- A robot's wrist tilts on a fixed 15 mm axle between two plates. At each side this part supports the axle in its plate and sets the wrist's place between them.
- Datum: the wrist's middle plane.
- The wrist bearing's inner ring ends at 22 mm; its face reaches 20.4 mm diameter, and nothing beyond that may be touched.
- A disc with a 26 mm bore turns with the wrist from 22 to 30 mm.
- The plate lies from 32 to 38 mm and has a 20 mm hole.
- The axle ends at 40 mm, where an 18 mm washer and an M6 screw pull inward.
- The wrist is already between the plates when this part is fitted.
- Side load: about 1 kN, mostly from the tilting gear.
- 40 a year; rain and dust.

Since the wrist is in place first, the part has to enter from outside through the plate's hole. That makes it a flanged bush, turned from C45, then blackened and oiled against the rain.

Its body is 19.94 mm thick, a close fit in the 20 mm hole. It also passes freely through the turning disc and ends inside the bearing's inner ring face. The bore is 15.04 mm for the axle.

Under the flange it is 16 mm long, the distance from the inner ring to the plate's outer face. The flange, 26 × 2.3 mm, rests on that face and fills the space up to the washer. On the plate, 1,000 N over 20 × 6 mm is about 8 MPa.

The inner end has a 0.8 mm chamfer to find the hole. With a 2 mm flange the outer face would come level with the axle's end, so the washer could stop on the axle and leave the bush loose; a bearing ring that is 0.12 mm narrow, as its tolerance allows, is enough for that. So the flange is 2.3 mm thick, and stands 0.3 mm past the axle. A narrow ring takes 0.12 mm of that, which leaves 0.18 mm at each side for errors in the turned lengths: ±0.1 mm on the bush's length of 18.3 mm, and 0.08 mm for the other parts.

The model, in build123d:

```python
"""Pitch spacer. z = 0 is its inner end, on the bearing's inner ring, 22 mm from the wrist's middle plane; z runs outward."""

import math
from build123d import *

FORE_HALF = 40
FORE_T = 2
NOSE_T = 6
NOSE_Z = FORE_HALF - FORE_T - NOSE_T
WRIST_HALF = 22
NOSE_BORE, PITCH_FLANGE_T = 20, 2.3  # the flange stands 0.3 past the axle's end, so that the washer clamps the bush
PITCH_BUSH_L = NOSE_Z + NOSE_T + PITCH_FLANGE_T - WRIST_HALF
PITCH_SPACER = [(7.52, 0, 0.3), (NOSE_BORE / 2 - 0.03, 0, 0.8), (NOSE_BORE / 2 - 0.03, PITCH_BUSH_L - PITCH_FLANGE_T), (13, PITCH_BUSH_L - PITCH_FLANGE_T), (13, PITCH_BUSH_L), (7.52, PITCH_BUSH_L)]  # a flanged bush that goes in from outside


def outline(corners, plane=Plane.XY):
    """A polygon; a third number rounds that corner."""
    with BuildSketch(plane) as sketch:
        Polygon(*[corner[:2] for corner in corners], align=None)
        for x, y, *radius in corners:
            if radius:
                fillet(sketch.vertices().sort_by_distance((x, y, 0))[0], radius[0])
    return sketch.sketch


def chamfered(profile):
    """A turned profile (r, z), with a chamfer at each corner that has a third number."""
    points = []
    for k, (r, z, *size) in enumerate(profile):
        for other in (profile[k - 1], profile[(k + 1) % len(profile)]) if size else ():
            part = size[0] / math.dist((r, z), other[:2])
            points.append((r + (other[0] - r) * part, z + (other[1] - z) * part))
        if not size:
            points.append((r, z))
    return points


def turn(profile, mode=Mode.ADD):
    revolve(outline(chamfered(profile), Plane.XZ), Axis.Z, mode=mode)


profile = PITCH_SPACER

with BuildPart() as piece:
    turn(profile)

result = piece.part
```
